A recliner's legrest needs a back that ties its frame together and closes two plastic calf shells, which in their 2 mm leather together span x −262 to 21 and y ±267 mm, with x up the shin from the knee axis and y from the middle; 2,000 are needed a year. Two 30 mm square cross tubes lie on its front at x = −18 and −185 and take the bending, M4 bolts pass through shell, tube and back at y = ±152 on each tube, and a lug at (−18, 0) on the rear brings in 750 N along the shin. Also welded to the rear, each reaching over both tubes, are two 6 mm hangers at y = ±198 that carry the legrest on the knee axis, a 6 mm lever at y = 60 that the lift actuator pushes with up to 4000 N, and two 28 mm guide tubes at y = ±173.5 that carry the foot box. An actuator's gearbox and motor stand through it over x −104 to −40 and y −100 to 22, air hoses pass in 12 mm grommets at (6, −38) and (−138, −38), and a valve block hangs on ST 4.2 screws at (−249, −72) and (−131, −72).

The cross tubes carry the bending across the legrest, and the hangers, lever and guide tubes bridge the gap between them. So the back only has to keep the tubes square, close the shells, hold small parts and pass the loads of what is welded to its rear straight through into the tubes. A flat 2 mm sheet of S235 does that. It is thick enough to weld to the tubes and for the valve block's screws to cut a thread in 3.3 mm holes.

The sheet is 281 × 528 mm with 10 mm corners. It ends 1 mm inside the shells' leather along the shin and 3 mm inside at the sides, so no steel edge stands proud. But the edge lies bare behind the leather, where a hand can meet it, and the laser leaves its rims sharp. So both are rounded to 0.5 mm all round, before the sheet is welded and the guide tubes cross its lower end.

The actuator's window is 70 × 130 mm. That leaves 3 mm along the shin and 4 mm across, and its corners have a 4 mm radius. The M4 holes are 4.5 mm, which takes up the scatter between shell and welded frame. All the openings are cut in one pass of the laser, with no bends.

CAD program (CadQuery, mm):

```python
"""Leg plate."""

import cadquery as cq

LEG_HALF = 267
UPPER_TIER = [(-118, 0, 0), (21, 0, 0), (47, 210, 75), (-35, 224, 150), (-86, 214, 18)]
LOWER_TIER = [(-262, 0, 0), (-121, 0, 0), (-90, 246, 55), (-175, 264, 150), (-224, 252, 18)]
TIER_Q = 28
CLEAR = {3: 3.4, 4: 4.5, 5: 5.5, 6: 6.6}
PILOT = 3.3
LUG_REACH = 20
ACTUATOR_BOX = (22, 86, 44)
ACTUATOR_MOTOR = (-30, 55, 42, 100)
VALVE_SCREWS = 118
LEG_PLATE_T = 2
LEG_PLATE_RIM = 0.5  # radius of both outer rims, which a hand can meet
LEG_TUBES = (-18, -185)
LEG_SCREW_Y = 152
EXTENSION_HEAD = (-18, TIER_Q - 2 - LUG_REACH)
LEG_VALVE_AT = (-190, -72)
CALF_HOSE_X = (4 + 2, -138)
FEED_Y = -38
GROMMETS = {"Leg": (12, LEG_PLATE_T)}


def plate(t, x0, x1, y0, y1, r):
    """A flat rectangular piece t thick with rounded corners."""
    return (
        cq.Workplane("XY")
        .center((x0 + x1) / 2, (y0 + y1) / 2)
        .rect(x1 - x0, y1 - y0)
        .extrude(t)
        .edges("|Z")
        .fillet(r)
    )


SIDES = (-1, 1)


def pair(centre, apart):
    return [(centre[0], centre[1] + s * apart / 2) for s in SIDES]


UPPER_SCREWS, LOWER_SCREWS = (pair((x, 0), 2 * LEG_SCREW_Y) for x in LEG_TUBES)

x = EXTENSION_HEAD[0]
window = plate(LEG_PLATE_T, x - ACTUATOR_BOX[1] - 3, x - ACTUATOR_BOX[0] + 3, -ACTUATOR_MOTOR[3] - 4, ACTUATOR_BOX[2] / 2 + 4, 4)
holes = [
    (GROMMETS["Leg"][0], [(x, FEED_Y) for x in CALF_HOSE_X]),
    (PILOT, [(LEG_VALVE_AT[0] + s * VALVE_SCREWS / 2, LEG_VALVE_AT[1]) for s in SIDES]),
    (CLEAR[4], UPPER_SCREWS + LOWER_SCREWS),
]

back = (
    plate(LEG_PLATE_T, LOWER_TIER[0][0] + 1, UPPER_TIER[1][0] - 1, 3 - LEG_HALF, LEG_HALF - 3, 10)
    .faces("<Z or >Z")
    .edges()
    .fillet(LEG_PLATE_RIM)
    .cut(window)
)
for d, centres in holes:
    back = back.faces(">Z").workplane(origin=(0, 0, 0)).pushPoints(centres).hole(d)

result = back
```
